- A lineman opens and closes a pole-top fuse holder from below with a hook stick. This part gives him a second eye, under the one on the holder's top ferrule.
- It sits on a glass-epoxy tube, 30 mm outside with a 5 mm wall. The tube's liner holds the arc and must stay whole.
- Datum: the ferrule's lower face, 35 mm across, which the part butts against from below.
- The ferrule's own ring is 39 mm outside. Its centre is 58 mm in front of the tube's axis, and its lowest point is 5 mm below the datum.
- The new eye goes directly under that ring, with its axis level and crosswise. The stick needs at least 23 mm.
- Worst pull: 250 N, outward and down at 45 degrees, with no lasting bend. Closing pushes with up to 200 N.
- Sun, rain, frost and industrial dirt, with no care for decades.
- Quantity: 2,400 a year.

A stick eye has to stand off a plain tube and take 250 N without harming the liner. I cast sleeve, web and ring in one piece of aluminium bronze, which needs no coating outdoors. Sand suits the quantity, and the shape is symmetrical about one plane, where the mould can part.

The sleeve is 45 mm long, bored 30.2 mm for epoxy, with a 2.4 mm wall. A 3 mm pin crosses it at the back, half sunk in the tube's surface, and cuts only 1.5 mm of the 5 mm wall. A boss leaves 2.6 to 3 mm of bronze outside the pin, where the bare sleeve would leave at most 1 mm.

The ring's centre is 34 mm below the ferrule's face, 9.5 mm clear of the ring above. At the sleeve's mid-height the two would overlap.

The web is 3.5 mm thick with 5.5 mm beads along both edges. The pull bends its root with 177 N x 36.5 mm = 6.5 N·m, about 22 MPa on 300 mm³. The 9 x 4 mm ring is the weaker place: an estimated 135 MPa, to be tested.

The model, in build123d:

```python
"""Pull sleeve. Heights count up from its lower end, 45 mm below the ferrule's lower face."""

from build123d import *

DRAFT = 2
TUBE_D = 30
FERRULE_D = 35
SOCKET_D = TUBE_D + 0.2
PULL_H = 45
PULL_RING_Z = 11
PULL_WEB_Z = 15
RING_X, RING_BORE, RING_WALL, RING_W, WEB_H = 58, 31, 4, 9, 15
PIN_D, PIN_L, PIN_X = 3, 24, TUBE_D / 2
PULL_PIN_Z = 22
UP = (Align.CENTER, Align.CENTER, Align.MIN)
SIDES = -1, 1


def pull_ring(ring_z, web_z):
    """A hook-stick ring on a beaded web."""
    with BuildPart() as ring:
        with Locations((RING_X / 2, 0, web_z)):
            Box(RING_X, 3.5, WEB_H)
            with Locations([(0, 0, s * WEB_H / 2) for s in SIDES]):
                Cylinder(2.75, RING_X, rotation=(0, 90, 0))
        with Locations((RING_X, 0, ring_z)):
            Cylinder((RING_BORE + RING_WALL) / 2, RING_W, rotation=(90, 0, 0), mode=Mode.SUBTRACT)
        with BuildSketch(Plane.XY.offset(ring_z)), Locations((RING_X + (RING_BORE + RING_WALL) / 2, 0)):
            SlotOverall(RING_W, RING_WALL, rotation=90)
        revolve(axis=Axis((RING_X, 0, ring_z), (0, 1, 0)))
    return ring.part


def pin_boss(x, z, d):
    with BuildPart() as boss:
        with BuildSketch(Plane.XZ), Locations((x, z)):
            Circle(d / 2)
        extrude(amount=PIN_L / 2, both=True, taper=DRAFT)
    return boss.part


machined = True

with BuildPart() as sleeve:
    Cylinder(FERRULE_D / 2, PULL_H, align=UP)
    add([pull_ring(PULL_RING_Z, PULL_WEB_Z), pin_boss(-PIN_X, PULL_PIN_Z, 9)])
    if machined:
        Hole(SOCKET_D / 2)
        with Locations(Plane.XZ), Locations((-PIN_X, PULL_PIN_Z)):
            Hole(PIN_D / 2)

result = sleeve.part
```
